This link joins a robot's roll axis to its bend axis, with the drives of two further axes inside. The origin is where the axes cross; x runs along the roll axis, y along the bend axis. The roll reducer's 190 mm output face lies at x = -246, with sixteen M10 screws on a 166 mm circle. The bend reducer's face, also 190 mm, lies at y = -62, with M10 threads every 22.5° on 166 mm, except toward the roll side. From each face a 10 mm pin stands 10 mm proud on the same circle, at y = -83 on the roll face and x = -83 on the bend face. At y = 80 to 90 the next link's 70 mm bearing sits on this one, and an 80 mm seal runs at y = 72 to 79. Inside go an 88 mm bearing cartridge from the roll end, whose 112 mm flange is shimmed against a seat at x = -234.5 and held by four M5 screws on 100 mm, two 52 mm bearings at y = 48 to 86, and bevel gears of 84 mm. From x = -180 to -120 stay within 55 mm above and below the roll axis. It carries 125 kg, 515 mm from the origin. 400 a year.

Two hollow barrels must cross at a right angle and carry seats on three sides. I cast it in ductile iron with sand cores, then mill the seats; a weldment would have its seam just where the barrels meet.

The neck is 108 mm across, as slim as the swinging link asks, with a room of about 90 mm for the bevel gears. At 660 mm from the load it sees roughly 0.9 kN m with the next link's weight, on 64,000 mm³: 14 MPa standing.

Recesses 4 mm deep centre both 190 mm reducer faces. The bend flange has twelve screws and is open toward the neck, where no key could reach.

On the other side a trunnion carries the outer bearing at 69.96 mm, and a step of 80 mm behind it is the seal's track. The two 52 mm bearings sit in one bore through this trunnion, kept by a circlip, so the shaft inside stays true to the bend axis.

The part in build123d (millimetres):

```python
"""Wrist housing."""

import math
from functools import cache
from typing import NamedTuple
from build123d import *

CUT = Mode.SUBTRACT


class Bore(NamedTuple):
    """A milled round seat or face about the z axis of a plane, cut from its mouth to its floor."""
    on: Plane
    d: float
    mouth: float
    floor: float
    fit: bool = False  # finished to size, with a lead-in chamfer
    island: float = 0  # a spigot that is left standing


class Flat(NamedTuple):
    """A milled rectangle, centred on a plane."""
    on: Plane
    length: float
    width: float
    mouth: float
    floor: float
    corner: float = 10


class Groove(NamedTuple):
    """A ring cut by a disc cutter that enters at one diameter and stops at another."""
    on: Plane
    enters: float
    stops: float
    mouth: float
    floor: float


class Holes(NamedTuple):
    """A pattern of holes: drilled, tapped, reamed, bored or spot-faced."""
    on: Plane
    at: list
    d: float
    mouth: float
    floor: float
    kind: str = "drill"
    pitch: float = 0  # if not coarse


class Round(NamedTuple):
    """A turned piece: (diameter, height at which it ends) from z = 0, outside and inside."""
    outside: tuple
    inside: tuple = ()
    edge: float = 0.5  # chamfer
    grooves: tuple = ()  # diameters of mouth and floor, start, end
    spline: tuple = ()  # broached: the shaft's diameter, start, end
    pitch: float = 0  # of a thread on the last step


class Reducer(NamedTuple):
    """A cycloidal reducer: z = 0 is the back of the case's flange, +z points to the output face."""
    flange_d: float
    body_d: float
    carrier_d: float
    bore: float
    back: float
    flange: float
    nose: float
    face: float
    case_screws: tuple  # count, thread, circle
    carrier_screws: tuple
    ratio: float
    rated: float
    kg: float
    pin_turn: float = 180  # of the spring pin that clocks the link on the carrier

    @property
    def pin(self):
        return [polar(self.carrier_screws[2] / 2, self.pin_turn)]


def polar(r, angle):
    return r * math.cos(math.radians(angle)), r * math.sin(math.radians(angle))


def bolt_circle(count, circle, start=0.5):
    return [polar(circle / 2, (k + start) * 360 / count) for k in range(count)]


def oblong(x0, x1, y0, y1, radius=0):
    return [(x, y, radius) if radius else (x, y) for x, y in ((x0, y0), (x1, y0), (x1, y1), (x0, y1))]


def about_x(y=0, z=0):
    return Plane((0, y, z), (0, 1, 0), (1, 0, 0))


def about_y(x=0, z=0):
    return Plane((x, 0, z), (1, 0, 0), (0, 1, 0))


def about_z(x=0, y=0, turn=0):
    return Plane((x, y, 0), (*polar(1, turn), 0), (0, 0, 1))


def screw_holes(on, screws, mouth, floor, kind="drill"):
    count, thread, circle = screws
    return Holes(on, bolt_circle(count, circle), thread if kind == "tap" else CLEAR[thread], mouth, floor, kind)


def pin_hole(on, at, face, side):
    return Holes(on, at, CLOCK_PIN[1], face, face + side * (CLOCK_PIN[2] / 2 + 1))


def zero_hole(at, out):
    """Two of these, one on each link, lie in one plane when their axis stands at zero: the mastering gauge then enters both."""
    return Holes(Plane(at, z_dir=out), CENTRE, ZERO_HOLE[0], 1, -ZERO_HOLE[1], "gauge")


PITCH = {3: 0.5, 4: 0.7, 5: 0.8, 6: 1, 8: 1.25, 10: 1.5, 12: 1.75, 16: 2, 20: 2.5}
CLEAR = {3: 3.4, 4: 4.5, 5: 5.5, 6: 6.6, 8: 9, 10: 11, 12: 13.5, 16: 17.5, 20: 22}
GREASE_THREAD = (10, 1)
STOCK = 4
LEAD_IN = 1
PLAY = 0.04
TIGHT = 0.02
CLOCK_PIN, ZERO_HOLE = (6, 10, 20), (5, 8)
CENTRE = [(0, 0)]
ON_X = about_x()
ON_Y = about_y()
FOREARM = 1730
J4_RV = Reducer(250, 210, 190, 50, 40, 33, 42, 49, (16, 10, 230), (16, 10, 166), 36.75, 980, 19)
J5_RV = Reducer(250, 210, 190, 52, 4, 24, 55, 62, (12, 10, 230), (12, 10, 166), 40, 1000, 14)
BEARINGS = {"6822": (110, 140, 16), "6914": (70, 100, 16), "6910": (50, 72, 12), "6906": (30, 47, 9), "6708": (40, 50, 6),
            "6804": (20, 32, 7), "6908": (40, 62, 12), "6304": (20, 52, 15), "6814": (70, 90, 10)}
SIDE_SEAL = (80, 100, 7)
CIRCLIP = (45, 55, 2)
J4_X = 1435
J4_SEAT, WRIST_FLANGE, NECK_R, WRIST_PILOT = J4_X + J4_RV.face - FOREARM, 20, 54, 4
J5_Y, J5_FLANGE_R, WRIST_ROOM, BEVEL_ROOM = -124, 110, 46, 63
J5_SEAT = J5_Y + J5_RV.face
BEVEL_BEARINGS = (48, 71)
SIDE_Y = 80
SIDE_SKIRT, SIDE_SKIRT_Y, TRUNNION, TRUNNION_TOP = 144, SIDE_Y - 2 - SIDE_SEAL[2], BEARINGS["6814"][0] - PLAY, SIDE_Y + 12
J5_CARRIER_AT = [polar(J5_RV.carrier_screws[2] / 2, (k - 5.5) * 22.5) for k in range(J5_RV.carrier_screws[0])]  # the circle is open at the neck
INPUT_X, INPUT_D, INPUT_SHIM, INPUT_SCREWS = -240, 88, (88.5, 112, 0.5), (4, 5, 100)
INPUT_HOUSING = Round(((INPUT_SHIM[1], 5), (INPUT_D - TIGHT, 88), (76, 178)), ((74, 76), (64, 126), (62, 138), (56, 166), (62, 178)))
INPUT_SEAT = INPUT_X + INPUT_HOUSING.outside[0][1] + INPUT_SHIM[2]
BEVEL_TOP = BEVEL_BEARINGS[1] + BEARINGS["6304"][2]
WRIST_PLUGS = [Plane(Rot(0, turn, 0) * Pos(0, -24, 76)) for turn in (0, 180)]  # fill and drain the rooms of the bevel gears
NECK_PAD = Holes(about_z(-165, 0).offset(NECK_R + 0.5), [(0, -24), (0, 24)], 6, 0, -9, "tap")  # for a tool's hose clamp
TRUNNION_SEAT, SIDE_SEAL_TRACK = Bore(ON_Y, 116, TRUNNION_TOP, SIDE_Y - 0.5, True, TRUNNION), Bore(ON_Y, 130, SIDE_Y - 0.5, SIDE_SKIRT_Y - 1.5, True, SIDE_SEAL[0])
WRIST_CUTS = [
    Bore(ON_X, 216, J4_SEAT - WRIST_PILOT - STOCK, J4_SEAT - WRIST_PILOT),
    Bore(ON_X, J4_RV.carrier_d, J4_SEAT - WRIST_PILOT, J4_SEAT, True),
    Groove(ON_X, 212, 142, J4_SEAT + WRIST_FLANGE, J4_SEAT + WRIST_FLANGE + 8),
    screw_holes(ON_X, J4_RV.carrier_screws, J4_SEAT, J4_SEAT + WRIST_FLANGE),
    Bore(ON_X, INPUT_SHIM[1] + 2, J4_SEAT, INPUT_SEAT),
    Holes(ON_X, CENTRE, INPUT_D, INPUT_SEAT, INPUT_X + 94, "bore"),
    screw_holes(ON_X, INPUT_SCREWS, INPUT_SEAT, INPUT_SEAT + 13, "tap"),
    pin_hole(ON_X, J4_RV.pin, J4_SEAT, 1), pin_hole(ON_Y, J5_RV.pin, J5_SEAT, 1),
    zero_hole((J4_SEAT + 10, 105, 0), (0, 1, 0)), zero_hole((0, J5_SEAT + 10, J5_FLANGE_R), (0, 0, 1)),
    Bore(ON_Y, 2 * J5_FLANGE_R + 6, J5_SEAT - WRIST_PILOT - STOCK, J5_SEAT - WRIST_PILOT),
    Bore(ON_Y, J5_RV.carrier_d, J5_SEAT - WRIST_PILOT, J5_SEAT, True),
    Holes(ON_Y, J5_CARRIER_AT, 18, 40, J5_SEAT + WRIST_FLANGE, "spot"),
    Holes(ON_Y, J5_CARRIER_AT, CLEAR[10], J5_SEAT, J5_SEAT + WRIST_FLANGE),
    Bore(ON_Y, SIDE_SEAL[1], TRUNNION_TOP + STOCK, TRUNNION_TOP), TRUNNION_SEAT, SIDE_SEAL_TRACK,
    Holes(ON_Y, CENTRE, BEARINGS["6304"][1], TRUNNION_TOP, BEVEL_BEARINGS[0], "bore"),
    Holes(ON_Y, CENTRE, 44, BEVEL_BEARINGS[0], 30, "spot"),
    Groove(ON_Y, 51, CIRCLIP[1], BEVEL_TOP + CIRCLIP[2] + 0.15, BEVEL_TOP),
    *(Holes(on, CENTRE, GREASE_THREAD[0], 0, -14, "tap", GREASE_THREAD[1]) for on in WRIST_PLUGS), NECK_PAD]


def outline(*corners):
    """A face through corners (x, y) or (x, y, radius)."""
    turn = sum(a[0] * b[1] - a[1] * b[0] for a, b in zip(corners, corners[1:] + corners[:1]))
    with BuildSketch() as sketch:
        Polygon(*[c[:2] for c in corners[::1 if turn > 0 else -1]], align=None)
        for x, y, radius in (c for c in corners if len(c) == 3):
            fillet(sketch.vertices().sort_by_distance((x, y, 0))[0], radius)
    return sketch.sketch


def centred(length, width, radius=0):
    return oblong(-length / 2, length / 2, -width / 2, width / 2, radius)


def extruded(on, start, end, corners, draft=0, mode=Mode.ADD):
    extrude(on.offset(start) * outline(*corners), end - start, taper=draft, mode=mode)


def revolved(on, *profile, mode=Mode.ADD):
    """A profile of (radius, height) or (radius, height, blend), turned about the plane's z axis."""
    revolve(Plane(on.origin, on.x_dir, -on.y_dir) * outline(*profile), Axis(on.origin, on.z_dir), mode=mode)


def rounds(on, d, start, end, at=CENTRE, mode=Mode.ADD):
    with Locations(on.offset((start + end) / 2)), Locations(*at):
        Cylinder(d / 2, abs(end - start), mode=mode)


def ring(on, bore, outside, start, end, mode=Mode.ADD):
    revolved(on, *oblong(bore / 2, outside / 2, start, end), mode=mode)


def blend(piece, radius):
    """Fillets the seam that the last feature has made."""
    fillet(piece.edges(Select.NEW), radius)


def tap_drill(holes):
    """The core drill of a thread, and the level that it reaches."""
    pitch = holes.pitch or PITCH[holes.d]
    return round((holes.d - pitch) * 20) / 20, holes.floor + math.copysign(3 * pitch, holes.floor - holes.mouth)


def machine(cuts):
    """Cuts seats, flats, grooves and holes into the piece that is being built."""
    drilled = []
    for cut in cuts:
        up = math.copysign(1, cut.mouth - cut.floor)
        above, lead = cut.mouth + up * 0.5, cut.mouth - up * LEAD_IN
        match cut:
            case Flat():
                extruded(cut.on, cut.floor, above, centred(cut.length, cut.width, cut.corner), mode=CUT)
            case Groove():
                ring(cut.on, cut.enters, cut.stops, cut.mouth, cut.floor, CUT)
            case Bore(fit=False):
                ring(cut.on, cut.island, cut.d, cut.floor, above, CUT)
            case Bore(island=0) | Holes(kind="bore" | "blind" | "through"):
                r = cut.d / 2
                revolved(cut.on, (0, cut.floor), (r, cut.floor), (r, lead), (r + LEAD_IN + 0.5, above), (0, above), mode=CUT)
            case Bore():
                r = cut.island / 2
                revolved(cut.on, (cut.d / 2, cut.floor), (r, cut.floor), (r, lead), (r - LEAD_IN - 0.5, above), (cut.d / 2, above), mode=CUT)
            case Holes(kind="pointed"):
                revolved(cut.on, (0, cut.floor - up * 0.3 * cut.d), (cut.d / 2, cut.floor), (cut.d / 2, above), (0, above), mode=CUT)
            case Holes():
                with BuildPart(mode=Mode.PRIVATE) as holes:
                    rounds(cut.on, cut.d, above, cut.floor, cut.at)
                    if cut.kind == "tap":
                        rounds(cut.on, tap_drill(cut)[0], cut.mouth, tap_drill(cut)[1], cut.at)
                drilled += holes.solids()
    if drilled:
        add(drilled, mode=CUT)


@cache
def wrist_housing_casting():
    back, side = J4_SEAT - WRIST_PILOT - STOCK, J5_SEAT - WRIST_PILOT - STOCK
    with BuildPart() as wrist:
        revolved(ON_X, (0, back), (40, back), (105, back + 2), (105, J4_SEAT + WRIST_FLANGE + 3), (NECK_R + 4, J4_SEAT + WRIST_FLANGE + 5, 11), (NECK_R, -170, 200), (NECK_R, -20), (0, -20))
        revolved(ON_Y, (0, side), (78, side), (75, 0, 300), (SIDE_SKIRT / 2, SIDE_SKIRT_Y - 3, 3), (43, SIDE_SKIRT_Y - 3), (42, TRUNNION_TOP + STOCK), (0, TRUNNION_TOP + STOCK))
        blend(wrist, 10)
        extruded(NECK_PAD.on, -24, 0, centred(46, 74, 8), 6)
        revolved(ON_Y, (0, side), (J5_FLANGE_R - 1, side), (J5_FLANGE_R, J5_SEAT + WRIST_FLANGE + 3, 5), (0, J5_SEAT + WRIST_FLANGE + 3))
        revolved(ON_X, (0, back), (INPUT_D / 2 - STOCK, back), (INPUT_D / 2 - STOCK, INPUT_X + 86), (WRIST_ROOM - 1, INPUT_X + 92), (WRIST_ROOM - 1, 0), (0, 0), mode=CUT)
        revolved(ON_Y, (0, side), (BEVEL_ROOM + 2, side), (BEVEL_ROOM - 1, WRIST_ROOM + 8, 10), (40, WRIST_ROOM + 8, 6), (34, WRIST_ROOM - 2), (19, WRIST_ROOM - 2),
                 (20, SIDE_Y + 20), (0, SIDE_Y + 20), mode=CUT)
    return wrist.part


with BuildPart() as wrist:
    add(wrist_housing_casting())
    machine(WRIST_CUTS)

result = wrist.part
```
